For 60 machines a year, this piece presses a plastic blank, 210 mm long and 2 to 4 thick, onto its support along the whole length while both edges are milled. Only two M4 screws draw it down, 113 mm either side of the middle, each with 700 N; the support's nest is 213 long and 1.5 deep. The finished specimen is 37 wide, with a waist of 19 over 80 mm and R60 arcs, and a 6 mm cutter passes 0.1 mm outside it, with a collet nut 24 mm across running 21 mm above the top of a 4 mm blank.

Screws at the ends bend a bar, and a flat one would press at its ends and lift off the waist, where the cut matters most. So the underside is crowned: the middle stands about 0.54 mm proud, on the curve that an even pressure from two 700 N screws bends straight.

The flanks stay 0.5 mm inside the specimen's, clear of the cutter. The height is 15. With a 4 mm screw head that makes 19, which leaves 2 mm under the collet nut. At the 18 mm waist the moment is 41.8 N·m, so the stress is 41,800 / (18 x 15² / 6) = 62 MPa, low for 6061-T6.

The bar is milled from aluminium, crown included, and hard anodised. Its 238 length carries plain 4.3 mm holes beyond the blank's ends.

The part in build123d (millimetres):

```python
"""Heavy clamp bar."""

import math
from collections import namedtuple
from build123d import *

UP = (0, 0, 1)
SIDES = (-1, 1)


def span(size, middle=0):
    return middle - size / 2, middle + size / 2


SUPPORT_H = 27
BAR_H = 15
NEST = 1.5
BAR_END = 12.5
CLAMP_FORCE, BAR_MODULUS, BAR_HOLE = 700, 69000, 4.3  # N of each screw at 0.6 N m; N/mm2
Bar = namedtuple("Bar", "length width waist gauge radius")  # support and clamp bar stand 0.5 inside the specimen's outline
HEAVY = Bar(238, 36, 18, 80, 60.5)


def at_z(z, points):
    return [(*p, z) for p in points]


def facing(point, way):
    return Plane(origin=point, z_dir=way).location


def prism(sketch, axis, limits, mode=Mode.ADD):
    """Extrudes a sketch along x (drawn in y, z), y (x, z) or z (x, y)."""
    low, high = sorted(limits)
    plane = {"x": Plane.YZ.offset(low), "y": Plane.XZ.offset(-high), "z": Plane.XY.offset(low)}[axis]
    extrude(plane * sketch, high - low, dir=plane.z_dir, mode=mode)


def turned(profile, points=((0, 0, 0),), way=UP, mode=Mode.ADD):
    """A body of revolution through (diameter, distance) at each point, along way."""
    corners = [(0, 0, profile[0][1])] * (profile[0][0] > 0) + [(d / 2, 0, h) for d, h in profile] + [(0, 0, profile[-1][1])] * (profile[-1][0] > 0)
    solid = Solid.revolve(Face(Wire.make_polygon(corners)), 360, Axis.Z)
    with Locations(*[facing(p, way) for p in points]):
        add(solid, mode=mode)


def rod(d, limits, points=((0, 0, 0),), way=UP, mode=Mode.ADD):
    turned([(d, limits[0]), (d, limits[1])], points, way, mode)


def drilled(points, way, d, depth):
    rod(d, (0, depth), points, way, Mode.SUBTRACT)


def bar_holes(bar, inset):
    return [(0, s * (bar.length / 2 - inset)) for s in SIDES]


CLAMP_INSET = 6


def dog_bone(bar):
    """A specimen's outline: from the parallel waist, one arc rises to each broad end."""
    with BuildSketch() as sketch:
        Rectangle(bar.width, bar.length)
        if bar.gauge:
            with GridLocations(bar.waist + 2 * bar.radius, 0, 2, 1):
                SlotCenterToCenter(bar.gauge, 2 * bar.radius, rotation=90, mode=Mode.SUBTRACT)
    return sketch.sketch


def width_at(bar, y):
    along = min(max(y - bar.gauge / 2, 0), bar.radius)
    return min(bar.width, bar.waist + 2 * (bar.radius - math.sqrt(bar.radius**2 - along**2)))


def nest(bar):
    """The support's pocket for the blank: 213 long for a blank of 210."""
    return span(bar.width), span(bar.length - 2 * BAR_END), (SUPPORT_H - NEST, SUPPORT_H)


def crown(bar, steps=8):
    """(y, rise) along a clamp bar's underside: the line that even pressure on the blank bends straight, so that the whole gauge length is clamped"""
    half, screw = nest(bar)[1][1], bar.length / 2 - CLAMP_INSET
    step, slope, line = half / steps, 0, [(0, 0)]
    for k in range(steps):
        y = (k + 0.5) * step
        moment = CLAMP_FORCE * (screw - y - (half - y) ** 2 / (2 * half))
        bend = step * moment / (BAR_MODULUS * width_at(bar, y) * BAR_H**3 / 12)
        line.append(((k + 1) * step, line[-1][1] + (slope + bend / 2) * step))
        slope += bend
    return [(-y, z) for y, z in line[:0:-1]] + line


def crown_height(bar):
    return crown(bar)[-1][1]


bar = HEAVY

line, rise = crown(bar), crown_height(bar)
with BuildPart() as part:
    prism(dog_bone(bar), "z", (0, BAR_H))
    with BuildSketch(Plane.YZ):
        with BuildLine():
            Spline(*line)
            Polyline(line[-1], (bar.length, rise), (bar.length, -1), (-bar.length, -1), (-bar.length, rise), line[0])
        make_face()
    extrude(amount=bar.width, both=True, mode=Mode.SUBTRACT)
    drilled(at_z(0, bar_holes(bar, CLAMP_INSET)), UP, BAR_HOLE, BAR_H)

result = part.part
```
